- One lamination of a two-phase stepper's stator. 61 of these and one flat end sheet make a stack 31 mm long.
- All positions are from the motor's centre.
- Rotor: 25.86 mm diameter, 50 teeth at 7.2°, running with a 0.07 mm gap.
- Windings: four coils a phase, laid by a needle from the bore with wire 0.35 mm over its enamel. Plastic liners 0.9 mm thick go between wire and iron.
- End caps: 42.2 mm square, corners cut to a 53.8 mm circle. Their 25.99 mm spigots centre in the bore.
- Four M3 tie screws pass through on a 31 mm square.
- Sheets must find their place on each other without a fixture.
- Windings reach 120 °C.
- Needed: 610,000 a year.

Sixty-two sheets in 31 mm makes each one 0.5 mm thick, and 610,000 a year calls for a progressive die. M400-50A is the magnetic steel.

Two phases of four coils give eight poles. Each has six teeth at 6.9°, slightly closer than the rotor's 7.2°, so they do not all line up at once and the cogging is softer. The grooves are 0.9 mm wide, which leaves teeth about 0.67 mm wide at the 26 mm bore. The bore is ground to H6 after stacking.

The pole necks are 3 mm wide. Their flux splits two ways in the yoke, which is 2.1 mm at the flats and so has more than the 1.5 mm it needs. A 1.7 mm mouth between poles lets the needle in.

Eight half-sheared pegs, 1.5 mm across and 0.25 high, sit in the pits of the next sheet. The tie holes are 3.2 mm. The corners are cut to a 49.8 mm circle, inside the caps'.

The part in CadQuery (millimetres):

```python
"""Stator sheet."""

from math import cos, radians, sin
import cadquery as cq

FRAME = 42.2
HOLE_SQUARE = 31  # NEMA 17 face
SHEET = 0.5
STACK_CORNER_D, STACK_EDGE_R, STACK_HOLE_D = 49.8, 1.5, 3.2
BORE_D = 26
POLES, POLE_TEETH, POLE_TOOTH_ANGLE = 8, 6, 6.9
POLE_GROOVE_W, POLE_GROOVE_DEPTH = 0.9, 0.7
POLE_ANGLE = 360 / POLES
NECK_W, SHOE_BACK, YOKE, SLOT_CORNER, SLOT_MOUTH = 3, 14.4, 19, 19.9, 1.7
DIMPLE_D, DIMPLE_H = 1.5, 0.25  # half-sheared pegs
STATOR_DIMPLE = (18.8, 11.3)
TIE_HOLES = [(sx * HOLE_SQUARE / 2, sy * HOLE_SQUARE / 2) for sx, sy in ((1, 1), (-1, 1), (-1, -1), (1, -1))]
STATOR_DIMPLES = [(sx * x, sy * y) for x, y in (STATOR_DIMPLE, STATOR_DIMPLE[::-1]) for sx in (1, -1) for sy in (1, -1)]


def frame_blank(corner_d, edge_r):
    """The square frame with its corners cut back to a circle."""
    corners = cq.Workplane("XY").circle(corner_d / 2).extrude(SHEET)
    return cq.Workplane("XY").rect(FRAME, FRAME).extrude(SHEET).intersect(corners).edges("|Z").fillet(edge_r)


def winding_slot():
    """The winding slot between the first two poles."""
    a = radians(POLE_ANGLE / 2)

    def neck(flat):
        """Where the side of the neck meets the flat that far from the centre line."""
        return flat * cos(a) + NECK_W / 2 * sin(a), flat * sin(a) - NECK_W / 2 * cos(a)

    half = [
        neck(SHOE_BACK),
        neck(YOKE),
        (SLOT_CORNER, (YOKE - SLOT_CORNER * cos(a)) / sin(a)),
    ]
    points = [(SHOE_BACK / cos(a), 0)] + half + [(x, -y) for x, y in reversed(half)]
    slot = cq.Workplane("XY").polyline(points).close().extrude(SHEET)
    return slot.rotate((0, 0, 0), (0, 0, 1), POLE_ANGLE / 2)


def toothed_bore(d=BORE_D):
    """The bore, with five grooves in each pole."""
    bore = cq.Workplane("XY").circle(d / 2).extrude(SHEET)
    for k in range(POLE_TEETH - 1):
        grooves = (
            cq.Workplane("XY")
            .polarArray(BORE_D / 2, (k + 1 - POLE_TEETH / 2) * POLE_TOOTH_ANGLE, 360, POLES)
            .slot2D(2 * POLE_GROOVE_DEPTH, POLE_GROOVE_W)
            .extrude(SHEET)
        )
        bore = bore.union(grooves)
    return bore


def stator_blank():
    """Yoke, eight poles of six teeth, and the four tie holes."""
    blank = frame_blank(STACK_CORNER_D, STACK_EDGE_R).cut(toothed_bore())
    slot = winding_slot()
    for i in range(POLES):
        blank = blank.cut(slot.rotate((0, 0, 0), (0, 0, 1), i * POLE_ANGLE))
    mouths = (
        cq.Workplane("XY")
        .polarArray(SHOE_BACK, POLE_ANGLE / 2, 360, POLES)
        .rect(YOKE - SHOE_BACK, SLOT_MOUTH)
        .extrude(SHEET)
    )
    holes = cq.Workplane("XY").pushPoints(TIE_HOLES).circle(STACK_HOLE_D / 2).extrude(SHEET)
    return blank.cut(mouths).cut(holes)


dimples = cq.Workplane("XY").pushPoints(STATOR_DIMPLES).circle(DIMPLE_D / 2).extrude(DIMPLE_H)

result = stator_blank().cut(dimples).union(dimples.translate((0, 0, SHEET)))
```
